Switchgear in the tail of a warehouse robot needs a housing that keeps dust from the wheels off it and leaves it open to a rear hatch.

Datum: floor plate's top face, robot's centre line, and the plane of the equipment rail's back.
- Rail fixed by two M5 screws 150 mm apart, 90 mm high
- Row of modules 296 mm long; with the rail, under 2 kg
- Hatch 310 mm wide, from 40 to 140 mm high
- Two bars, 25 mm high, run lengthwise along the floor, outer faces 80 mm from the centre line; cables lie beside them
- More cables leave the modules at the top and run forward over the back wall
- Floor openings for castors: radius 75 mm, centred 245 mm to each side and 2.5 mm behind the rail plane; the castors sweep a radius of 69 mm
- Floor is 4 mm steel, part of a welded frame
- 200 a year

Three walls are enough against what the wheels throw up, since the hatch side stays open: one strip of 2 mm S235, laser cut and bent twice into a U, then welded to the floor. The top stays open too, for the cables, so fine dust can still drift in and must be vacuumed out through the hatch at each service. The load is small, so 2 mm is ample.

The U is 330 mm wide inside. That leaves 17 mm at each end of the modules and keeps the outer faces, at 167 mm, 9 mm clear of the castors' sweep. At 143 mm high it covers the full height of the hatch. The side walls are 80 mm deep.

A notch 300 mm wide and 27 mm high in the back wall lets the bars and cables through. The bars are 25 mm high, and a notch of the same height would have no play over them, so one slightly over size would hold the U off the floor: hence the 2 mm more. Each side wall has a 24 mm tenon to locate it in the floor. Beside the castor's axis there are only 3 mm of floor left outside the wall, so the tenon sits 55 mm behind the rail plane, where the opening has curved away.

The part in FreeCAD (millimetres):

```python
"""Cabinet. x runs across the robot, y up and z toward the hatch.

The origin is on the centre line, 71.5 mm above the floor and 2 mm ahead of the plane of the rail's back.
"""

import FreeCAD as App
import Part
from FreeCAD import Vector

SIDES = (-1, 1)
CLEARANCE = 25
PLATE_T = 4
FLOOR_Z = CLEARANCE + PLATE_T
SILL_H = 25
TENON_W = 24
TENON_L = 3.5
SHEET_T, SHEET_BEND = 2, 2
CABINET_W = 330
CABINET_H = 143
CABINET_D = 80
CABINET_NOTCH = 300
NOTCH_PLAY = 2  # over the sills, so that the cabinet stands on the floor
CABINET_TENON = 57
DIN_Z = 119
DIN_SCREWS = 150
CLEAR = {3: 3.4, 4: 4.5, 5: 5.5, 6: 6.6, 8: 9}  # ISO 273, medium


def grid(pitch, at=(0, 0)):
    """The corners of a rectangle of holes, or its two ends if one pitch is 0."""
    return sorted({(at[0] + i * pitch[0] / 2, at[1] + k * pitch[1] / 2) for i in (-1, 1) for k in (-1, 1)})


def block(width, z, r):
    """A block from z up to the cabinet's depth, its two long edges at z rounded to r."""
    box = Part.makeBox(width, CABINET_H, CABINET_D - z, Vector(-width / 2, -CABINET_H / 2, z))
    edges = [e for e in box.Edges if abs(e.CenterOfMass.z - z) < 1e-3 and abs(e.CenterOfMass.y) < 1e-3]
    return box.makeFillet(r, edges)


# the bent sheet
cabinet = block(CABINET_W + 2 * SHEET_T, 0, SHEET_BEND + SHEET_T).cut(block(CABINET_W, SHEET_T, SHEET_BEND))

tenons = [
    Part.makeBox(
        SHEET_T,
        TENON_L,
        TENON_W,
        Vector(
            s * (CABINET_W + SHEET_T) / 2 - SHEET_T / 2,
            -CABINET_H / 2 - TENON_L,
            CABINET_TENON - TENON_W / 2,
        ),
    )
    for s in SIDES
]
cabinet = cabinet.multiFuse(tenons).removeSplitter()

# for the two bars (sills) and the cables on the floor
notch_h = SILL_H + NOTCH_PLAY
notch = Part.makeBox(CABINET_NOTCH, 2 * notch_h, SHEET_T, Vector(-CABINET_NOTCH / 2, -CABINET_H / 2 - notch_h, 0))
notch = notch.makeFillet(5, [e for e in notch.Edges if abs(e.CenterOfMass.z - SHEET_T / 2) < 1e-3])
cabinet = cabinet.cut(notch)

for x, y in grid((DIN_SCREWS, 0), (0, DIN_Z - FLOOR_Z - CABINET_H / 2)):
    cabinet = cabinet.cut(Part.makeCylinder(CLEAR[5] / 2, 3 * SHEET_T, Vector(x, y, -SHEET_T)))

result = cabinet
Part.show(result)
```
